Under a chair's seat rail, two legs need a stiffer joint than their 19 mm tenons give. The part sits against the rail's flat underside, which is 32 mm wide, and fills the space between the legs. Measured 13 mm below the rail, their inner faces are 299.4 mm apart, and they spread by 5° each further down. The legs are 20 mm thick and 31 mm wide at the top. When the sitter leans back hard, the top of a leg sees an estimated 53 Nm from front to rear. The chair is used indoors, and 20,000 of these are needed a year.

A tenon alone resists 53 Nm over its 19 mm length, a couple of about 2,790 N. A block 26 mm deep below the rail lengthens that lever to at most 45 mm and brings the couple down to about 1,180 N.

I make it a 26 mm square oak strip, which stays inside both the 32 mm rail and the 31 mm legs. Its long side gives a glue face against the rail. The ends are mitred 5° to lie flat on the splayed legs, so the leg can press on them in one direction. For the other direction each end has a 3 mm pilot, 31 mm deep, for a 4 × 50 mm screw through the 20 mm leg. The strip is moulded with 2 mm corners, then sawn and drilled.

The model, in CadQuery:

```python
"""Long cleat. The origin is its middle, 13 mm below the rail; X points up to the rail and Z runs along it."""

from math import cos, radians, sin, tan
import cadquery as cq

SPLAY = 5
CROSS_Y = 175  # the chair's legs cross in pairs, front and rear: from the chair's middle to the middle of a pair
LEG_T = 20
SHOULDER = 377
CLEAT, CLEAT_R = 26, 2  # a square cleat is glued under each seat rail, and screwed between its legs
CLEAT_SCREW_L = 50
WASHER_T = 1.6
PILOT_D = 3
LINK_T = 3
ROCK = 0.4
STANDOFF, KNEE_PLAY = 3, 0.05  # a folding brace runs between the crossed legs: its distance from the inner leg's face; end play at its middle joint
GAP = STANDOFF + 2 * (ROCK + LINK_T + WASHER_T) + KNEE_PLAY  # between two crossed legs, with room for the brace


def cosd(a):
    return cos(radians(a))


def sind(a):
    return sin(radians(a))


def tand(a):
    return tan(radians(a))


HALF = {"outer": CROSS_Y + (LEG_T + GAP) / 2 / cosd(SPLAY), "inner": CROSS_Y - (LEG_T + GAP) / 2 / cosd(SPLAY)}
CLEAT_X = SHOULDER - CLEAT / 2


def leg_mid(frame, x):
    """How far a leg's middle stands from the chair's middle, at x above the pivot where the legs cross, measured square to the rail's underside."""
    return HALF[frame] - x * tand(SPLAY)


def cleat_length(frame):
    return 2 * (leg_mid(frame, CLEAT_X) - LEG_T / 2 / cosd(SPLAY))


def cleat_ends(frame):
    """The middle of each mitred end, Z out of the wood."""
    return [
        cq.Plane(
            origin=(0, 0, side * cleat_length(frame) / 2),
            xDir=(cosd(SPLAY), 0, -side * sind(SPLAY)),
            normal=(sind(SPLAY), 0, side * cosd(SPLAY)),
        )
        for side in (1, -1)
    ]


frame = "outer"

half_length = cleat_length(frame) / 2
mitre = CLEAT / 2 * tand(SPLAY)

cleat = (
    cq.Workplane("XZ")
    .polyline(
        [
            (-CLEAT / 2, -half_length - mitre),
            (CLEAT / 2, -half_length + mitre),
            (CLEAT / 2, half_length - mitre),
            (-CLEAT / 2, half_length + mitre),
        ]
    )
    .close()
    .extrude(CLEAT / 2, both=True)
    .edges("|Z")
    .fillet(CLEAT_R)
)
for end in cleat_ends(frame):
    cleat = (
        cleat.copyWorkplane(cq.Workplane(end))
        .pushPoints([(-LEG_T / 2 * tand(SPLAY), 0)])
        .hole(PILOT_D, CLEAT_SCREW_L - LEG_T + 1)
    )

result = cleat
```
